Users take this cap off a vacuum pump's air inlet to flush out moisture and screw it back on for the lowest pressure, when it must hold full vacuum. It goes on a stainless 303 nipple whose flat top, a 14 mm hexagon, is the datum; from it rises an M8 × 1 stud 8 mm long, the first 2 mm of which is a relief without thread, and an O-ring of 8 × 1.5 mm seals between cap and flat. Plan for 1,500 caps a year, handled often in damp indoor air.

The cap must seal the same way each time, however hard it is tightened. Its O-ring therefore lies in a recess, and the metal rim round it stops the cap on the nipple.

- **Recess:** 1.15 mm deep, it squeezes the 1.5 mm cord by 23%. Its 11.5 mm diameter leaves 0.25 mm round the ring and a rim 1.25 mm wide at the flats.
- **Thread:** M8 × 1, tapped 9.5 mm deep, so the 8 mm stud cannot bottom before the rim seats. The 7 mm tapping drill goes to 11.5 mm and leaves a 2.5 mm end wall. The hole must be finished with a flat-bottomed drill: a 118° point would go 2.1 mm deeper and leave only 0.4 mm.
- **Load:** vacuum pulls the cap on with at most 0.1 MPa × 104 mm² = 10 N. Tightening loads it far more: 3 N·m on a greased thread presses the rim down with 3 / (0.15 × 0.008) = 2,500 N. That is 38 MPa on the rim's 66 mm², against a yield strength of about 190 MPa, so strength does not set the cap's sizes. The nipple gives way first: its relief, 6.7 mm across round a 3 mm bore, has only 28 mm² and would stretch at about 6 N·m, which a spanner easily exceeds. Close the cap with the fingers, therefore, and keep the spanner for loosening it.
- **Outside:** a 14 mm hexagon, 14 mm high, gives a grip for fingers or a spanner. Its top corners are bevelled.

Stainless 303 resists the damp and cuts cleanly. Hexagon bar brings the flats with it, so the cap needs no milling.

The nipple is of the same steel, and dry stainless threads that are screwed often can gall and seize. The stud's thread therefore gets a smear of PFPE vacuum grease at assembly, and a fresh one whenever it runs dry. The grease is kept clear of the 1 mm air hole in the stud's end, which it could block.

The part in build123d (millimetres):

```python
"""Flush cap."""

import math
from collections import namedtuple
from build123d import *

DRAFT = 2
LEAD_ANGLE = 30
FLUSH_HEX = 14
CAP_THREAD = 8
CAP_STUD = 8
CAP_H = 14
CAP_BEVEL = [(6.5, CAP_H), (8.5, CAP_H - 1)]
Z = Vector(0, 0, 1)
CUT = Mode.SUBTRACT


def polar(r, angle, z=0):
    return Vector(r, 0, z).rotate(Axis.Z, angle)


def ring_of(r, angles, z=0):
    return [polar(r, a, z) for a in angles]


def lean(height, angle=DRAFT):
    return height * math.tan(math.radians(angle))


Holes = namedtuple("Holes", "name at out d depth how pitch", defaults=("drill", 0))
CAP_TAP = Holes("thread", [Vector()], -Z, CAP_THREAD, CAP_STUD + 1.5, "tap", 1)  # runs on a stud greased with PFPE, against galling
CAP_GLAND = Holes("seal", [Vector()], -Z, 11.5, 1.15, "flat")


def pilot(h):
    """Size and depth of the drill that goes before a tap or reamer."""
    return {"tap": (h.d - h.pitch, h.depth + 2 * h.pitch), "ream": (round(h.d - 0.2, 1), h.depth + 1)}.get(h.how, (h.d, h.depth))


def drill(*sets):
    add([Solid.make_cone(d / 2 + lean(depth, LEAD_ANGLE), d / 2 - lean(1, LEAD_ANGLE), depth + 1, Plane(p, z_dir=-h.out)) if h.how == "lead"
         else Solid.make_cylinder(d / 2, depth, Plane(p, z_dir=-h.out))
         for h in sets for d, depth in {(h.d, h.depth), pilot(h)} for p in h.at], mode=CUT)


def turned(*profile, arc=360, mode=Mode.ADD):
    with BuildSketch(Plane.XZ) as section:
        Polygon(*profile)
    return revolve(section.sketch, Axis.Z, arc, mode=mode)


def raised(outline, z0, z1, draft=0, mode=Mode.ADD, at=(Location(),)):
    """An outline drawn out from z0 to z1, narrowing by its draft, at one place or several."""
    solid = extrude(outline, abs(z1 - z0), dir=Z, taper=draft, mode=Mode.PRIVATE)
    solid = Pos(0, 0, z0) * (solid if z1 > z0 else solid.mirror(Plane.XY))
    return add([place * solid for place in at], mode=mode)


def rounded(points, r=0):
    with BuildSketch() as s:
        Polygon(*points)
        if r:
            fillet(s.vertices(), r)
    return s.sketch


def hexagon(flats):
    return rounded(ring_of(flats / math.sqrt(3), range(0, 360, 60)))


with BuildPart() as p:
    raised(hexagon(FLUSH_HEX), 0, CAP_H)
    turned(*CAP_BEVEL, (FLUSH_HEX, CAP_H), mode=CUT)
    drill(CAP_TAP, CAP_GLAND)

result = p.part
```
